A stepper's rotor has to sit on a steel ball screw. This part carries it, spaces the two bearings, and must not let the rotor magnet's flux leak into the screw.

The screw's journal is 6.002 diameter. The bearings' inner rings, 6 to 10.2 diameter, face each other 15 apart, and everything is clamped end to end with 1.4 kN. On the part go two packs of sheets, each 6 long, with a 1.5 magnet ring between them. All three must be centred between the bearings. The packs have a 9 mm bore with a flat-ended key, 2.5 wide, whose face is 3.95 from the axis; the magnet's bore is 9.2. Packs and magnet are bonded on from one end. The motor gives 0.14 N m and turns at up to 1,650 rpm. One to a motor, 2,000 a year.

Steel would short-circuit the magnet, so the sleeve is brass C360, which also turns well. Seat, collar and bore are cut in one chucking and run true to each other; the parted end is faced afterwards.

It is 15 mm long. The rotor's parts add up to 13.5, so a collar of 0.75 at one end stops them in the middle. The collar is 10 mm across and stays on the inner ring.

The outside is 8.96 mm, which leaves 0.02 all round for adhesive. The bore is 5.99, a light press that centres; the end clamp does the holding. Chamfers narrow the plain end most, to about 20 mm², where 1.4 kN gives 70 MPa.

One keyway, 2.52 wide, is milled along the full length, so both packs take their angle from the same flank. Its floor is 3.85 from the axis, 0.1 below the key, so the key never lifts a pack off centre. 0.85 mm of wall remains.

The model, in OpenSCAD:

```openscad
// Rotor sleeve. Brass keeps the magnet's flux out of the screw; the keyway clocks both packs and carries their torque.

$fn = 96;

SEAT_LEAD = 0.3;
SLEEVE_D = 8.96;
SLEEVE_L = 15;
SLEEVE_BORE = 5.99;
COLLAR_D = 10;
COLLAR_T = 0.75;
KEYWAY_W = 2.52;
KEYWAY_A = 3.85;
eps = 0.01;

module sleeve_profile() {
    polygon([
        [SLEEVE_BORE / 2 + SEAT_LEAD, 0],
        [COLLAR_D / 2, 0],
        [COLLAR_D / 2, COLLAR_T],
        [SLEEVE_D / 2, COLLAR_T],
        [SLEEVE_D / 2, SLEEVE_L - SEAT_LEAD],
        [SLEEVE_D / 2 - SEAT_LEAD, SLEEVE_L],
        [SLEEVE_BORE / 2 + SEAT_LEAD, SLEEVE_L],
        [SLEEVE_BORE / 2, SLEEVE_L - SEAT_LEAD],
        [SLEEVE_BORE / 2, SEAT_LEAD]
    ]);
}

module keyway() {
    translate([KEYWAY_A, -KEYWAY_W / 2, -eps])
        cube([COLLAR_D, KEYWAY_W, SLEEVE_L + 2 * eps]);
}

difference() {
    rotate_extrude() sleeve_profile();
    keyway();
}
```
